This fixed gear sector lets a pinion on the cradle of a welding positioner tilt 260 N m by hand. It sits against the inner face of the right upright.

Datum: the tilt axis, angles from horizontal-rear, upward positive.

- Pivot pin: 29.96 mm, through the middle. Four M8 screws come through the upright on a 62 mm circle, at 45°.
- Two 8 mm spring pins on the same circle, at 90° and 270°, pass the torque to the upright.
- Pinion: 12 teeth, module 2.5, 20°, shift +0.4, centre at 97.5 mm. It travels from −75° to +60° and covers all but the 1 mm next to the upright.
- Clamping boss: 16 mm nose at 60 mm radius, travelling −45° to +90°. The sector must stop it at both ends. Its shoulder bears 19 mm from the upright.

Greased, but open to dust. 600 a year.

At 97.5 mm centres a 12-tooth pinion asks for 66 teeth, with a shift of −0.4 to balance the pinion's. The tooth load is 260 / 0.0825 = 3.15 kN on 18 mm of shared width. That is about 1,250 MPa of contact pressure, which calls for 42CrMo4 with hardened teeth. The M8 threads stay soft.

Teeth cover −84° to +68°, a little past the pinion's travel. Beyond them the rim drops to 76 mm radius, under the 78.4 mm tooth root, so the hob runs clear. That part only carries the slot on to 106°.

The slot is 17 mm wide for the 16 mm nose, and its ends are placed so that the nose meets them exactly at −45° and +90°. Between slot and tooth roots 9.9 mm of steel remains.

The blank is laser-cut with its slot, faced to 19 mm, bored and drilled, then hobbed on its bore. Its own x axis halves the arc of teeth.

The part in CadQuery (millimetres):

```python
"""Tilt sector."""

import math
import cadquery as cq

TILT_MIN = -45
TILT_MAX = 90
PIVOT_D = 30
PIVOT_FLANGE = 80
PIVOT_PCD = 62
PIVOT_BOSS_T = 19
LOCK_R = 60
LOCK_SLOT = 17
BOSS_SPIGOT = 16
MODULE = 2.5
PRESSURE_ANGLE = 20
SECTOR_TEETH = 66
PINION_SHIFT = 0.4
BACKLASH = 0.12
SECTOR_TIP = MODULE * (SECTOR_TEETH / 2 + 1 - PINION_SHIFT)
SECTOR_RIM, SECTOR_FROM, SECTOR_LAST_TOOTH, SECTOR_TO, SECTOR_FILLET = 76, -84, 68, 106, 8  # past its last tooth it only carries the lock slot
SECTOR_TURN = -(SECTOR_FROM + SECTOR_LAST_TOOTH) / 2  # the sector's own x axis halves its arc of teeth, and so does its hardened zone
SECTOR_PIN = 8
SECTOR_PIN_ANGLE = 90


def polar(r, angle):
    return r * math.cos(math.radians(angle)), r * math.sin(math.radians(angle))


def gear_outline(teeth, shift):
    """A spur wheel with a tooth on +x."""
    pressure, pitch = math.radians(PRESSURE_ANGLE), MODULE * teeth / 2
    base, tip, root = pitch * math.cos(pressure), pitch + (1 + shift) * MODULE, pitch + (shift - 1.25) * MODULE
    thickness = MODULE * (math.pi / 2 + 2 * shift * math.tan(pressure)) - BACKLASH
    involute = lambda a: math.tan(a) - a
    half = lambda r: math.degrees(thickness / (2 * pitch) + involute(pressure) - involute(math.acos(min(base / r, 1))))
    radii, step = [root + (tip - root) * k / 6 for k in range(7)], 360 / teeth
    outline = cq.Workplane("XY").moveTo(*polar(root, -half(root)))
    for at in [k * step for k in range(teeth)]:
        outline = (
            outline
            .spline([polar(r, at - half(r)) for r in radii[1:]], includeCurrent=True)
            .threePointArc(polar(tip, at), polar(tip, at + half(tip)))
            .spline([polar(r, at + half(r)) for r in radii[-2::-1]], includeCurrent=True)
            .threePointArc(polar(root, at + step / 2), polar(root, at + step - half(root)))
        )
    return outline.close()


def sector_blank(tip):
    """The sector without teeth or holes. The lock boss meets the ends of its slot at both limits of the tilt."""
    short = math.degrees((LOCK_SLOT - BOSS_SPIGOT) / 2 / LOCK_R)
    flange = PIVOT_FLANGE / 2
    corners = [polar(flange, SECTOR_FROM), polar(flange, SECTOR_TO), polar(SECTOR_RIM, SECTOR_TO)]
    blank = (
        cq.Workplane("XY")
        .moveTo(*polar(flange, SECTOR_FROM))
        .lineTo(*polar(tip, SECTOR_FROM))
        .threePointArc(polar(tip, (SECTOR_FROM + SECTOR_LAST_TOOTH) / 2), polar(tip, SECTOR_LAST_TOOTH))
        .lineTo(*polar(SECTOR_RIM, SECTOR_LAST_TOOTH))
        .threePointArc(polar(SECTOR_RIM, (SECTOR_LAST_TOOTH + SECTOR_TO) / 2), polar(SECTOR_RIM, SECTOR_TO))
        .lineTo(*polar(flange, SECTOR_TO))
        .threePointArc(polar(flange, (SECTOR_TO + SECTOR_FROM + 360) / 2), polar(flange, SECTOR_FROM))
        .close()
        .extrude(PIVOT_BOSS_T)
        .edges("|Z")
        .filter(lambda e: min(math.dist(e.Center().toTuple()[:2], at) for at in corners) < 0.01)
        .fillet(SECTOR_FILLET)
    )

    start, end = TILT_MIN + short, TILT_MAX - short
    middle = (start + end) / 2
    inner, outer = LOCK_R - LOCK_SLOT / 2, LOCK_R + LOCK_SLOT / 2
    (x0, y0), (dx0, dy0) = polar(LOCK_R, start), polar(LOCK_SLOT / 2, start - 90)
    (x1, y1), (dx1, dy1) = polar(LOCK_R, end), polar(LOCK_SLOT / 2, end + 90)
    slot = (
        cq.Workplane("XY")
        .moveTo(*polar(outer, start))
        .threePointArc(polar(outer, middle), polar(outer, end))
        .threePointArc((x1 + dx1, y1 + dy1), polar(inner, end))
        .threePointArc(polar(inner, middle), polar(inner, start))
        .threePointArc((x0 + dx0, y0 + dy0), polar(outer, start))
        .close()
        .extrude(PIVOT_BOSS_T)
    )
    return blank.cut(slot)


sector = (
    gear_outline(SECTOR_TEETH, -PINION_SHIFT)
    .extrude(PIVOT_BOSS_T)
    .intersect(sector_blank(SECTOR_TIP + 1))
    .faces(">Z")
    .workplane(origin=(0, 0, 0))
    .hole(PIVOT_D)
    .polarArray(PIVOT_PCD / 2, 45, 360, 4)
    .hole(8)  # M8
    .polarArray(PIVOT_PCD / 2, SECTOR_PIN_ANGLE, 360, 2)
    .hole(SECTOR_PIN)
)

result = sector.rotate((0, 0, 0), (0, 0, 1), SECTOR_TURN)
```
